- Carries a 10 kg payload under a drone and ties its four splayed legs together.
- Datum: drone centre, y to the back.
- Hangs on four posts with M3 threads at (±73.5, -80) and (±73.5, 60).
- Each leg is a 20 mm tube at y = ±56, leaning 20 degrees outward as it goes down. Its inner face is at x = ±165 level with the tray's top.
- A clamp on each leg lies under the tray and takes an M3 screw at (±152, ±56).
- Each leg pulls outward with 72 N at rest, and with about ten times that in the hardest landing.
- Payload brackets use M3 holes at x = 0, ±50 and ±60 in one row and x = 0 and ±52 in a second row 10 mm further out, at the front and at the back.
- Outdoors; 300 a year.

One plate does both jobs. Two separate cross braces would tie the legs too, but would leave the payload without a surface of its own.

I rout it from 3 mm phenolic laminate. The middle is 160 x 264 mm, and a limb 17 mm wide reaches out to each leg. The limbs end at x = ±162, 3 mm short of the tubes. At the clamp's screw hole a limb keeps (17 - 3.2) x 3 = 41 mm², so a pull of 720 N gives 17 MPa. Bending matters more, so each limb runs into the plate's outer side with a radius of 50 mm.

The payload rows lie 33 and 43 mm outside the posts, at both ends. A bracket can hang at one end or span both, and the overhang stays short.

In a hard landing with the full payload, laminate is the limit. The speed it bears must be found by a drop test.

CAD program (CadQuery, mm):

```python
"""Tray."""

from math import cos, radians, tan
import cadquery as cq

PANEL = 1.5
M3_CLEAR = 3.2
LEG_X, LEG_Y, LEG_SPLAY = 109, 56, 20
STRUT_L = 480
SHOE_FLOOR = 5.5
TEE_FLOOR = 9.5
CAP_D = 28
LEG_L = SHOE_FLOOR + STRUT_L + TEE_FLOOR
BELLY_Z = CAP_D / 2 + LEG_L * cos(radians(LEG_SPLAY))
BOX_W = 156
BOX_H = 138
BOX_Z = BELLY_Z - BOX_H
BOX_INSIDE = BOX_W / 2 - PANEL
BLOCK_W = 6
TRAY_W, TRAY_L, TRAY_T, TRAY_R, TRAY_DROP = 160, 264, 3, 8, 45
TRAY_ARM_X, TRAY_ARM_W, TRAY_SWEEP_R, TRAY_ROOT_R, TRAY_TIP_R = 162, 17, 50, 6, 5
FRONT_POST_Y, BACK_POST_Y = -80, 60
TRAY_HOLES = [(0, -113), (0, -123), (50, -113), (60, -113), (52, -123)]  # repeated as far behind the back posts
TRAY_Z = BOX_Z - TRAY_DROP - TRAY_T
COLLAR_T = 7
SADDLE_SCREW = 26
COLLAR_Z = TRAY_Z - COLLAR_T / 2
COLLAR_X = LEG_X + (BELLY_Z - COLLAR_Z) * tan(radians(LEG_SPLAY))


def four(x, y):
    return [(x, y), (-x, y), (-x, -y), (x, -y)]


TRAY_POSTS = [(side * (BOX_INSIDE - BLOCK_W / 2), y) for side in (1, -1) for y in (FRONT_POST_Y, BACK_POST_Y)]
PAYLOAD_HOLES = sorted({(side * x, row) for x, y in TRAY_HOLES for side in (1, -1) for row in (y, FRONT_POST_Y + BACK_POST_Y - y)})


def upright_at(x, y):
    """A test for the upright edges at (x, y) and its mirror images."""
    return lambda e: abs(abs(e.Center().x) - x) < 0.01 and abs(abs(e.Center().y) - y) < 0.01


near, far, edge = LEG_Y - TRAY_ARM_W / 2, LEG_Y + TRAY_ARM_W / 2, TRAY_W / 2
arms = (
    cq.Workplane("XY")
    .pushPoints([(0, LEG_Y), (0, -LEG_Y)])
    .rect(2 * TRAY_ARM_X, TRAY_ARM_W)
    .extrude(TRAY_T)
    .edges("|Z")
    .fillet(TRAY_TIP_R)
)
tray = (
    cq.Workplane("XY")
    .rect(TRAY_W, TRAY_L)
    .extrude(TRAY_T)
    .edges("|Z")
    .fillet(TRAY_R)
    .union(arms)
)
tray = tray.edges("|Z").filter(upright_at(edge, near)).fillet(TRAY_ROOT_R)
tray = tray.edges("|Z").filter(upright_at(edge, far)).fillet(TRAY_SWEEP_R)
tray = (
    tray.faces(">Z")
    .workplane(origin=(0, 0, 0))
    .pushPoints(four(COLLAR_X - SADDLE_SCREW, LEG_Y) + TRAY_POSTS + PAYLOAD_HOLES)
    .hole(M3_CLEAR)
)

result = tray
```
